Design the driven journal of a conveyor roller: it joins the roller to its pulley and carries that end. Positions run outward from the inner side of the bearing.

The roller ends in an aluminium plug whose face is at -2. It has a 20 mm bore, 35 deep. The bearing, a 6002 (15 x 32 x 9), sits at 0 to 9. A loose 3 mm ring follows, then a toothed pulley from 12 to 30, bore 15, with a keyway for a 5 mm key. The pulley must be held endways and come off for service. A guard rail stands at 36.

Peak torque is 18 N m, in both directions. The toothed belt pulls with about 700 N at 21, and the conveyor belt loads the bearing with 1.1 kN more. Dry and dusty; 100 a year.

The toothed belt pulls 16.5 mm outside the bearing's centre. That is 11.6 N m, or 35 MPa in a 15 mm shaft. At the keyway 12 mm of depth remains, and 18 N m twists it with 53 MPa. C45 carries this without hardening.

The inner end is 20.05 mm and is pressed 35 mm deep into the plug. An interference of 0.05 mm holds more than ten times the peak torque, so this end needs no key. It stands 2 mm out of the plug and forms the shoulder for the bearing.

The bearing seat is 15.01 for a light press. From there on the shaft is 14.98, so ring and pulley slide off. A keyway for a 5 x 14 key drives the pulley, and a circlip groove at 30 holds it. The stub ends at 32.5, clear of the rail. It is turned from both ends, and its seats are ground.

CAD program (FreeCAD, mm):

```python
"""Long stub. z runs outward from its inner end; the inner side of the bearing is at z = 37. BEARING_Y, PULLEY_Y and STUB_Y count from the conveyor's middle."""

import FreeCAD as App
import Part
from FreeCAD import Vector

CIRCLIP_15 = (14.3, 1.1)  # DIN 471 groove
EDGE = 0.5  # lead-in on turned edges
BEARING_Y = 339
PULLEY_Y = 351
PULLEY_W = 18
STUB_Y = 302
PULLEY_KEY, PULLEY_KEY_DEEP = (5, 14), 3  # DIN 6885
LONG_STUB = [(20.05, BEARING_Y - STUB_Y), (15.01, 46), (14.98, 69.5)]
Y = Vector(0, 1, 0)
Z = Vector(0, 0, 1)


def turned(steps):
    (d0, z0), (d1, z1), (d2, z2) = steps
    points = [
        (0, 0),
        (d0 / 2 - EDGE, 0),
        (d0 / 2, EDGE),
        (d0 / 2, z0 - EDGE),
        (d0 / 2 - EDGE, z0),
        (d1 / 2, z0),
        (d1 / 2, z1),
        (d2 / 2, z1),
        (d2 / 2, z2 - EDGE),
        (d2 / 2 - EDGE, z2),
        (0, z2),
        (0, 0),
    ]
    profile = Part.Face(Part.makePolygon([Vector(r, 0, z) for r, z in points]))
    return profile.revolve(Vector(0, 0, 0), Z, 360)


def groove(outer, inner, z, width):
    ring = Part.makeCylinder(outer / 2, width, Vector(0, 0, z))
    return ring.cut(Part.makeCylinder(inner / 2, width, Vector(0, 0, z)))


def keyseat(key, z, floor):
    """A closed keyway at +y of a shaft along z."""
    r = key[0] / 2
    low, high = z - key[1] / 2, z + key[1] / 2
    a = Vector(-r, floor, low + r)
    b = Vector(r, floor, low + r)
    c = Vector(r, floor, high - r)
    d = Vector(-r, floor, high - r)
    seat = Part.Wire([
        Part.Arc(a, Vector(0, floor, low), b).toShape(),
        Part.LineSegment(b, c).toShape(),
        Part.Arc(c, Vector(0, floor, high), d).toShape(),
        Part.LineSegment(d, a).toShape(),
    ])
    return Part.Face(seat).extrude(Y * (2 * key[0]))


STUB_CLIP_Z, STUB_KEY_Z = PULLEY_Y + PULLEY_W - STUB_Y, PULLEY_Y + PULLEY_W / 2 - STUB_Y

stub = turned(LONG_STUB)
stub = stub.cut(groove(17, CIRCLIP_15[0], STUB_CLIP_Z, CIRCLIP_15[1]))
stub = stub.cut(keyseat(PULLEY_KEY, STUB_KEY_Z, 7.5 - PULLEY_KEY_DEEP))

result = stub
Part.show(result)
```
